- Job: next-to-last reduction in a micro servo's gear train, from a small pinion to the output wheel.
- It turns on a fixed, hardened 1.2 mm pin. Datum: lower end of this gear on the pin's axis, z up, mm.
- Driver: 14 teeth, module 0.2, shift +0.5, tip 3.4, centre 5.7 away, teeth in reach from z = 0 to 1.4. Ratio wanted: about 3.1.
- Driven: 29 teeth, module 0.3, shift -0.5, tip 9.04, on the same axis as the driver, z = 1.55 to 4.45. Ratio 29:9.
- Pressure angle 20 degrees.
- Fixed face above at z = 4.7; another gear's end below at z = -0.05.
- Worst load: 154 N at the driven teeth, in short bursts; a fifth of it in steady use. About 250 rpm.
- Grease, -10 to 50 C.
- 50,000 a year.

Two gears of very different size share one short pin. They are made as one piece, because a joint between them would have to carry 0.21 N m on a 2 mm hub.

The small teeth stand directly on the wheel's face, where a hob has no room to run out. Metal injection moulding forms both sets at once. The steel is 16MnCr5, case-hardened for the flanks: 154 N over 2.9 mm gives about 2,430 MPa of contact pressure at stall.

The wheel has 43 teeth, 1.3 mm wide, which with the 14-tooth driver fills the 5.7 mm centres. The pinion's 9 teeth would be undercut at standard form, so they are shifted by +0.5. That also leaves 0.5 mm of rim over the bore.

The bore is drilled and reamed to 1.215 mm before hardening, for 0.015 mm of play. Overall length is 4.65 mm, which leaves 0.05 mm below the fixed face. A plain hub 0.1 mm high takes the rubbing, so the tooth ends do not.

The part in CadQuery (millimetres):

```python
"""Fourth gear."""

import math
import cadquery as cq

DECK_TOP = 14.35


class Gear:
    def __init__(self, module, teeth, shift, tip, root, backlash):  # backlash: off each tooth's thickness
        self.module = module
        self.teeth = teeth
        self.shift = shift
        self.tip = tip
        self.root = root
        self.backlash = backlash


SLOW_BACKLASH = 0.012
PRESSURE_ANGLE = 20
FOURTH_WHEEL = Gear(0.2, 43, -0.5, 8.8, 7.86, SLOW_BACKLASH)
FOURTH_PINION = Gear(0.3, 9, 0.5, 3.55, 2.22, SLOW_BACKLASH)
MAIN_PIN_D = 1.2
RUNNING_PLAY = 0.015
END_PLAY, HUB, TOOTH_CHAMFER, BORE_CHAMFER = 0.05, 0.1, 0.08, 0.08  # end play at each thrust face; each pinion ends in a plain hub
SECOND_FACE = 0.5
THIRD_FACE = 0.7
FOURTH_FACE = 1.3
OUTPUT_FACE = 2.9
SECOND_Z = DECK_TOP + 0.25  # undersides of the wheels; each gap is 0.15 or more over the float of the two wheels that face it
THIRD_Z = SECOND_Z + SECOND_FACE + 0.35
FOURTH_Z = THIRD_Z + THIRD_FACE + 0.4
OUTPUT_Z = FOURTH_Z + FOURTH_FACE + 0.25
SHOULDER_HEIGHT = 0.15
OUTPUT_FLOAT = 0.1
UPPER_BEARING_Z = OUTPUT_Z + OUTPUT_FACE + SHOULDER_HEIGHT + OUTPUT_FLOAT


def polar(radius, angle):
    return radius * math.cos(math.radians(angle)), radius * math.sin(math.radians(angle))


def teeth(gear):
    """Involute outline with a tooth on +x, and a full radius in each root."""
    alpha = math.radians(PRESSURE_ANGLE)
    pitch, tip, root = gear.module * gear.teeth / 2, gear.tip / 2, gear.root / 2
    base = pitch * math.cos(alpha)
    start = max(base, root + 0.35 * gear.module)
    thickness = gear.module * (math.pi / 2 + 2 * gear.shift * math.tan(alpha)) - gear.backlash
    first, last = (math.sqrt((r / base) ** 2 - 1) for r in (start, tip))
    rolls = [first + (last - first) * (k / 5) ** 0.7 for k in range(6)]
    flank = [(base * math.hypot(1, t), math.degrees(thickness / (2 * pitch) + math.tan(alpha) - alpha - t + math.atan(t))) for t in rolls]
    step, foot, crest = 360 / gear.teeth, flank[0][1], flank[-1][1]
    plan = cq.Workplane("XY").moveTo(*polar(start, -foot))
    for k in range(gear.teeth):
        mid = k * step
        plan = (
            plan.spline([polar(r, mid - a) for r, a in flank[1:]], includeCurrent=True)
            .threePointArc(polar(tip, mid), polar(tip, mid + crest))
            .spline([polar(r, mid + a) for r, a in flank[-2::-1]], includeCurrent=True)
            .spline(
                [polar(root, mid + step / 2), polar(start, mid + step - foot)],
                tangents=[polar(-1.5, mid + foot), polar(1.5, mid + step - foot)],
                scale=False,
                includeCurrent=True,
            )
        )
    return plan.close()


MAIN_BORE = MAIN_PIN_D + RUNNING_PLAY


def pinion(gear, length):
    """Teeth from z = 0, chamfered at the top, where the next wheel slides into mesh."""
    top = gear.tip / 2 - TOOTH_CHAMFER
    cone = cq.Workplane(obj=cq.Solid.makeCone(top + length, top, length))
    return teeth(gear).extrude(length).intersect(cone)


wheel = FOURTH_WHEEL
face = FOURTH_FACE
its_pinion = FOURTH_PINION
length = UPPER_BEARING_Z - END_PLAY - FOURTH_Z
bore = MAIN_BORE

result = (
    teeth(wheel)
    .extrude(face)
    .union(pinion(its_pinion, length - HUB))
    .union(cq.Workplane("XY").circle(its_pinion.root / 2 - 0.01).extrude(length))
    .cut(cq.Workplane("XY").circle(bore / 2).extrude(length))
    .edges(cq.selectors.RadiusNthSelector(0))
    .chamfer(BORE_CHAMFER)
)
```
